Each of the four gearmotors in a small robot car is held by two M3 bolts, and the car's floor by one M3 screw beside each motor. One small part has to receive all three. The floor comes off for service, so the threads are used repeatedly. 2,000 a year.

Datum: the floor's upper face (z 0), the gearmotor's flat inner face (x 0, growing away from it) and the bolt line (y 0, growing toward the motor can), mm.
- Bolts arrive along x at y 0, z 3.25 and 20.75, and reach x 8.2.
- The floor screw comes up at x 3, y 5 and reaches z 7.
- The part stands on the floor and lies against the gearmotor.
- On the gearmotor's face a peg ends at y -7.4 and a lug begins at y 10.4.
- A circuit board begins at x 9.7.
- Each screw pulls with 200 N. Motor torque is 0.078 N m. Dry indoor use.

Repeated use calls for metal threads, and three holes in one small block replace three loose nuts. I choose 6061-T6 flat bar, 12 x 6 mm. Its faces are used as bought, so the work is one saw cut to 25 mm, three holes drilled and tapped in a jig, and tumbling to take off the burrs.

The 12 mm width sits off-centre on the bolt line, from y -3.5 to 8.5. That clears the peg by 3.9 mm and the lug by 1.9 mm, so the block lies flat.

Bolts and floor screw are 5 mm apart, which leaves 2 mm of metal between the holes. The upright hole has 1.5 mm on each side in the 6 mm thickness. It is drilled 12 mm deep and threaded for 9 mm; the screw uses 7 mm.

The bolts engage over the full 6 mm. Taking half the thread's cylinder, π x 3 x 6 / 2 = 28 mm², 200 N gives 7 MPa in shear, which is little for this alloy.

CAD program (FreeCAD, mm):

```python
"""Motor block. Stands on the floor at z = 0; all three holes are M3.
x and y start at the block's middle: the gearmotor's face is at x = -3, the bolt line at y = -2.5."""

import FreeCAD as App
import Part
from FreeCAD import Vector

SIDES = (-1, 1)
SHEET = 3
TYRE_R = 33
AXLE_Z = TYRE_R
FLOOR_Z = 18
FLOOR_TOP = FLOOR_Z + SHEET
BOLT_X, BOLT_PITCH = 20.6, 17.5
BOLTS = [(BOLT_X, side * BOLT_PITCH / 2) for side in SIDES]
BLOCK_T, BLOCK_W, BLOCK_H = 6, 12, 25  # it lies flat on the gearmotor between the peg and the lug
BLOCK_STEP = 2.5  # bolts and screw lie this far to either side of its middle, the screw toward the motor
BLOCK_BOLT_Z = [AXLE_Z + y - FLOOR_TOP for _, y in BOLTS]
BLOCK_THREAD, BLOCK_DRILLED = 9, 12

block = Part.makeBox(BLOCK_T, BLOCK_W, BLOCK_H, Vector(-BLOCK_T / 2, -BLOCK_W / 2, 0))
for z in BLOCK_BOLT_Z:
    block = block.cut(Part.makeCylinder(1.5, BLOCK_T, Vector(-BLOCK_T / 2, -BLOCK_STEP, z), Vector(1, 0, 0)))
block = block.cut(Part.makeCylinder(1.5, BLOCK_THREAD, Vector(0, BLOCK_STEP, 0)))
block = block.cut(Part.makeCylinder(1.25, BLOCK_DRILLED, Vector(0, BLOCK_STEP, 0)))

result = block
Part.show(result)
```
